A pallet stacker is led by a tiller that swivels ±90 degrees on this vertical spindle; a hundred are needed each year. Heights are from the top of the cast pedestal it turns in. Two 25 mm flanged bushes sit in the pedestal, the upper one at its top and the lower one ending with its flange 56.5 mm below. The tiller's yoke, a 5 mm plate with a 25.2 mm hole, rests 1.5 mm above the top. A sensor ring of 25 mm bore is clamped on from 61 to 79 mm below. A 7 mm cable runs down through the middle. Someone may push the grips sideways with 300 N, 780 mm up. The spindle must not lift out.

The push bends the spindle at the upper bush with 300 x 0.78 = 234 N m. At 24.95 mm outside and 12 mm inside, its section modulus is about 1,440 mm³, so the stress is 162 MPa. S355 takes that untreated, and it welds well, which matters for the joint to the yoke.

It is turned from bar and drilled through. The 12 mm bore passes the 7 mm cable, so it twists on the axis and isn't dragged round.

A head 44 mm wide and 8 high lies on the yoke's plate and is welded to it; its width spreads the moment into the thin sheet. Below the lower bush a groove, 23.9 mm in diameter and 1.3 wide, takes a circlip that keeps the spindle from lifting. No bending reaches that far down. The shank runs on to 83 mm below the top, through the sensor ring, and ends in a 1 mm chamfer.

CAD program (CadQuery, mm):

```python
"""Tiller spindle."""

import cadquery as cq

SPINDLE_D = 25
YOKE_Z = 346.5
YOKE_T = 5
SPINDLE_HEAD = (44, 8)

PEDESTAL_FOOT = 290
SPINDLE_FOOT = 262
CLIP_Z = PEDESTAL_FOOT - 1.7


def make_tiller_spindle():
    """Hollow for the tiller's cable; its head is welded on the yoke. z = 0 is the floor, 345 below the pedestal's top."""
    d, seat, (head, high) = SPINDLE_D - 0.05, YOKE_Z + YOKE_T, SPINDLE_HEAD
    clip_groove = (
        cq.Workplane("XY", origin=(0, 0, CLIP_Z - 1.3))
        .circle(SPINDLE_D / 2)
        .circle(23.9 / 2)
        .extrude(1.3)
    )
    return (
        cq.Workplane("XY", origin=(0, 0, SPINDLE_FOOT))
        .circle(d / 2)
        .extrude(seat - SPINDLE_FOOT)
        .faces("<Z")
        .edges()
        .chamfer(1)
        .faces(">Z")
        .workplane()
        .circle(head / 2)
        .extrude(high)
        .faces(">Z")
        .edges()
        .chamfer(1)
        .cut(clip_groove)
        .faces(">Z")
        .workplane()
        .hole(12)
    )


result = make_tiller_spindle()
```
